A touchscreen hangs in the upper corner of a vehicle's sensor arch, which is a bent 50.8 mm square steel tube. Take as datum the point where the inner faces of bar and leg would meet; the bend between them has an inner radius of 135 mm. The screen, 190 by 120 mm and about 0.9 kg, has its centre 186 mm in from the leg and 99 mm below the bar, with four M4 screws on a 75 mm square. Its 10 mm lead must be held on its way to a hole in the leg, 295 mm below the bar. Users press on the screen with up to 150 N. It stands in the open; one is needed per machine, 150 a year.

A flat plate that fills the corner can be welded to bar, bend and leg, so it needs no folds or brackets of its own. It is laser-cut from 3.42 mm S235, which welds to the arch and is coated with it.

It runs 302 mm along the bar and 322 mm down the leg, with a 135 mm corner to match the bend. A press at the screen's lower edge, 159 mm below the bar, gives 24 N·m. Even if only the 168 mm of straight weld under the bar carried it, the stress would be 73 MPa.

Behind the screen the plate ends 222 mm below the bar. Only a tail, 111 mm wide at its foot, goes on down the leg, to carry the lead to its hole. Square windows take cable ties; there are also two pairs of narrow slots. The four screws have 4.5 mm holes.

The part in CadQuery (millimetres):

```python
"""Screen plate. x runs from the vehicle's middle toward the leg, and z up from the ground: the inner faces of bar and leg would meet at x = 509.2, z = 1392.2. The screen is on the side toward -y."""

import cadquery as cq

PANEL = 3.42
CLEAR = {3: 3.4, 4: 4.5, 5: 5.5, 6: 6.6, 8: 9, 10: 11, 12: 13.5}  # ISO 273 medium
TUBE = 50.8
ARCH_HALF = 560
ARCH_TOP = 1443
ARCH_R = 160
SCREEN_AT = (323, 1293)
SCREEN_SCREWS = [(x, z) for x in (-37.5, 37.5) for z in (-37.5, 37.5)]  # VESA 75


def window(w, h, r):
    """A rectangle with corners of radius r."""
    return cq.Sketch().rect(w, h).vertices().fillet(r).reset()


def make_screen_plate():
    x, z = SCREEN_AT
    inner_x, inner_z = ARCH_HALF - TUBE, ARCH_TOP - TUBE
    return (
        cq.Workplane("XZ")
        .polyline([(207, inner_z), (207, 1170), (362, 1170), (398, 1070), (inner_x, 1070), (inner_x, inner_z)])
        .close()
        .extrude(-PANEL)
        .edges("|Y")
        .edges(cq.selectors.BoxSelector((200, -1, 1060), (405, PANEL + 1, 1180)))
        .fillet(20)
        .edges(">X and >Z")
        .fillet(ARCH_R - TUBE / 2)
        .pushPoints([(x + a, z + b) for a, b in SCREEN_SCREWS] + [(437, 1285)])
        .circle(CLEAR[4] / 2)
        .cutBlind(-PANEL)
        .pushPoints([(x + a, 1186) for a in (-70, 0, 25)] + [(488, 1125)])
        .placeSketch(window(12, 12, 2))
        .cutBlind(-PANEL)  # for cable ties
        .pushPoints([(488 + a, b) for a in (-6, 6) for b in (1164, 1227)])
        .placeSketch(window(4, 14, 1.5))
        .cutBlind(-PANEL)
    )


result = make_screen_plate()
```
